- Holds up the front end of the rod that supports one box place on a cart, and bridges the gap in front of the deck.
- Datum: axis of the front tube (25 mm, level), at the middle of the box place.
- The support rod, 10 mm in diameter, comes from behind at the middle, its axis 88 mm above the datum. It can be cut to butt on this part.
- The deck's top plane passes 99.5 mm above the datum and falls 5° to the back. Boxes slide in along it, so stay below. The foremost deck rod, 6.35 mm in diameter, is 52 mm behind.
- Box foot: 220 mm wide, its lower edges rounded to 8 mm.
- Room along the tube: 173 mm to the partition's axis on one side, 227 mm to the end upright's axis on the other.
- Load: up to 100 N down at the middle, when a box first comes aboard.
- 1,200 a year. Wiped wet.

A single post under the support rod would carry the load, but a box foot that dips while sliding in could catch on the foremost deck rod. An arch supports the rod and also gives the foot something to ride on. It limits the dip but does not rule out a catch. A level foot on the arch meets the foremost deck rod 2.3 mm below its top and can climb it on its rounded edge. A foot tipped to the deck's slope comes in 7 mm down, deeper than the rod is thick, and stops against it: its leading edge must be lifted onto that rod.

- Legs are 298 mm apart on centres. The flat top between the bends is 271 mm, wider than the 220 mm foot.
- The top's axis is 88 mm above the tube's, level with the support rod that butts on it. Its upper surface is 7 mm below the deck plane, so a box sliding on the deck does not touch it.
- 304 rod, 9 mm: 100 x 298 / 4 = 7.5 Nm on 71.6 mm³ gives 104 MPa with hinged ends; the welded legs lower that.
- Two bends of 13.5 mm centre-line radius leave one rod diameter inside, which suits a wire bender. Both legs end square on top of the tube.

CAD program (CadQuery, mm):

```python
"""Front hoop."""

from math import cos, radians, tan
import cadquery as cq

DEPTH = 406
TUBE = 25
Y = (DEPTH - TUBE) / 2
SHELF_Z = 279
TILT = 5
FRONT_Z = 216
DECK_ROD = 6.35
ROD, ROD_BEND = 9, 13.5
HOOP_IN, HOOP_OUT = 24, 322  # the legs, from the partition's axis
CROSS_ROD = 10
R = TUBE / 2
COS, TAN = (f(radians(TILT)) for f in (cos, tan))
CROSS_Z = SHELF_Z - (DECK_ROD + CROSS_ROD) / 2 / COS  # the support rod's axis at the back of the cart, above the floor
HOOP_RISE = CROSS_Z + 2 * Y * TAN - FRONT_Z


def arch(width, rise, radius):
    """Centre line of a rod that stands with both legs on a tube along x."""
    return (
        cq.Workplane("XZ")
        .moveTo(-width / 2, R)
        .lineTo(-width / 2, rise - radius)
        .tangentArcPoint((-width / 2 + radius, rise), relative=False)
        .lineTo(width / 2 - radius, rise)
        .tangentArcPoint((width / 2, rise - radius), relative=False)
        .lineTo(width / 2, R)
    )


width = HOOP_OUT - HOOP_IN
path = arch(width, HOOP_RISE, ROD_BEND)

result = cq.Workplane("XY", origin=(-width / 2, 0, R)).circle(ROD / 2).sweep(path)
```
